Each of two gear pinions in a robot's wrist is held lengthwise by one double-row ball bearing, 52 mm outside and 20 mm in the bore. This part holds the bearing's outer ring in its aluminium seat against a thrust of up to 13.7 kN, which reverses with the motion. The ring stands 0.2 mm out of the seat. Around it are three M6 threads, evenly spaced on a 72 mm circle. A gear 60 mm across turns on the same axis, and its face is at least 7 mm from the outer ring; its hub of 28 mm passes through the part. The recess is 68 mm across, with bays at the screws that reach 43.5 mm from the centre. It runs in oil. 2,400 a year.

Flat, thin and stiff: the gear may leave only 7 mm, so the part is 6 mm thick and clears the gear by at least 1 mm. All its features go straight through, so a laser cuts it complete from plate of S960QL.

The bore is 44 mm. That laps the bearing's outer ring by 4 mm all round and stays well clear of the gear's hub. Because the ring stands 0.2 mm proud, the part touches the bearing before it touches the seat, and the screws really clamp it. Otherwise the reversing thrust would shuffle the bearing to and fro and add play to the joint.

The ring itself is 62 mm across. Three ears carry the 6.6 mm holes, with sides that run off tangent to the ring, so there is no notch where the ears bend. A full disc would not fit the recess. Each screw takes about 4.6 kN of the thrust, a third of an M6's clamp.

The plate itself needs a strong steel. The bearing presses on it about 11 mm inside each screw, which makes 4.6 kN x 11 mm = 50 Nm at each ear. The ring carries this on both sides of the ear, with 50 / (2 sin 60°) = 29 Nm in each section midway between ears. There it is 9 mm wide and 6 mm thick, a modulus of 54 mm³, so the stress is about 540 MPa. S355 yields at 355 MPa, and would have to be 7.4 mm thick where the gear leaves only 7. S960QL yields at 960 MPa, so 6 mm of it is enough, and a laser still cuts it.

The model, in build123d:

```python
"""Bearing retainer."""

import math
from typing import NamedTuple
from build123d import *

CLEARANCE = {3: 3.4, 4: 4.5, 5: 5.5, 6: 6.6, 8: 9, 10: 11, 12: 13.5, 16: 18.5}


class Ring(NamedTuple):
    bore: float
    outer: float
    width: float


RETAINER = Ring(44, 62, 6)  # of S960QL, as the thrust bends it to about 540 MPa
RETAINER_CIRCLE = 72


def polar(radius, angle, about=(0, 0)):
    return about[0] + radius * math.cos(math.radians(angle)), about[1] + radius * math.sin(math.radians(angle))


def circle_of(d, count, first=0):
    return [polar(d / 2, first + 360 * k / count) for k in range(count)]


def outline(corners):
    """A face bounded by straight lines, with a tangent arc at each corner that has a radius."""
    points, ends, edges = [Vector(c[0], c[1]) for c in corners], [], []
    for k, (p, corner) in enumerate(zip(points, corners)):
        radius = corner[2] if corner[2:] else 0
        a, b = (points[k - 1] - p).normalized(), (points[(k + 1) % len(points)] - p).normalized()
        half = math.radians(a.get_angle(b)) / 2
        run = radius / math.tan(half)
        ends.append((p + a * run, p + (a + b).normalized() * (radius / math.sin(half) - radius), p + b * run) if radius else (p,))
    for before, here in zip(ends[-1:] + ends, ends):
        if (here[0] - before[-1]).length > 1e-6:
            edges.append(Edge.make_line(before[-1], here[0]))
        if here[1:]:
            edges.append(Edge.make_three_point_arc(*here))
    return Face(Wire(edges))


def retainer_blank():
    """A ring with three ears; its sides touch the ring this many degrees from each ear."""
    reach, rim = 47, RETAINER.outer / 2
    with BuildSketch() as blank:
        add(outline([(*polar(rim / math.cos(math.radians(half)), ear + aside), radius)
                     for ear in (0, 120, 240) for half, aside, radius in ((reach, 0, 6.5), (60 - reach, 60, rim))]))
        Circle(RETAINER.bore / 2, mode=Mode.SUBTRACT)
        with Locations(circle_of(RETAINER_CIRCLE, 3)):
            Circle(CLEARANCE[6] / 2, mode=Mode.SUBTRACT)
    return blank.sketch


with BuildPart() as retainer:
    extrude(retainer_blank(), RETAINER.width)

result = retainer.part
```
